A small lever on the front of a sachet machine opens the film wheels by half a turn. We need the bearing for its spindle, 300 a year.

All distances are from the panel's front face. The panel is 1.2 mm stainless sheet with nothing behind it at this spot. Its hole is 14.2 mm across, with two flats 12.7 mm apart. The spindle is 7.96 mm in diameter and passes square through the panel. An eccentric is fixed on it with its front face 19 mm behind the datum. The lever's hub, 18 mm across, starts 9.2 mm in front. These two faces also have to keep the spindle in place lengthwise, with a few tenths of play.

The eccentric carries 17 N, 25 mm behind the datum, and the operator pushes the lever by hand a few times a day. The bearing mustn't turn in the sheet. The outside is wiped with wet cloths daily, and nobody will oil it.

The edge of a 1.2 mm sheet can't guide a spindle, so the bush brings its own length: 27.8 mm of 8 mm bore, about 3.5 diameters. It runs from 18.8 mm behind the panel's face to 9 mm in front. That leaves 0.2 mm to the eccentric and 0.2 mm to the lever's hub, so the spindle is held lengthwise without a further part.

I turn it from C360 brass, which runs against a stainless spindle without seizing and cuts quickly. The outside is chromed because it is in view and wiped every day.

The shank is threaded M14 x 1 for a thin nut behind the panel. Two flats milled 12.5 mm apart along it fit the flats of the hole, so the bush can't turn with the lever or while the nut is tightened. In front, a 30 mm flange covers the hole and spreads the clamping force on the thin sheet. It tapers to 20 mm next to the 18 mm hub.

CAD program (CadQuery, mm):

```python
"""Handle bush. Two flats on its thread key it in the panel."""

import cadquery as cq

RELEASE_X = -25
HANDLE_BORE = 8
HANDLE_X = 9.2
BUSH_FLATS = 12.5
ECCENTRIC_T = 12

length, top = -RELEASE_X - ECCENTRIC_T / 2 - 0.2, HANDLE_X - 0.2

# A closed profile of (diameter, height), revolved.
profile = [(HANDLE_BORE, -length), (12.6, -length), (14, 0.7 - length), (14, 0), (30, 0), (30, 2), (20, top), (HANDLE_BORE, top)]
bush = (
    cq.Workplane("XZ")
    .polyline([(d / 2, z) for d, z in profile])
    .close()
    .revolve(360, (0, 0, 0), (0, 1, 0))
)

flat_depth = 8 - BUSH_FLATS / 2
flat_x = (8 + BUSH_FLATS / 2) / 2
flats = (
    cq.Workplane("XY")
    .pushPoints([(-flat_x, 0), (flat_x, 0)])
    .rect(flat_depth, 14)
    .extrude(-length)
)

result = bush.cut(flats)
```
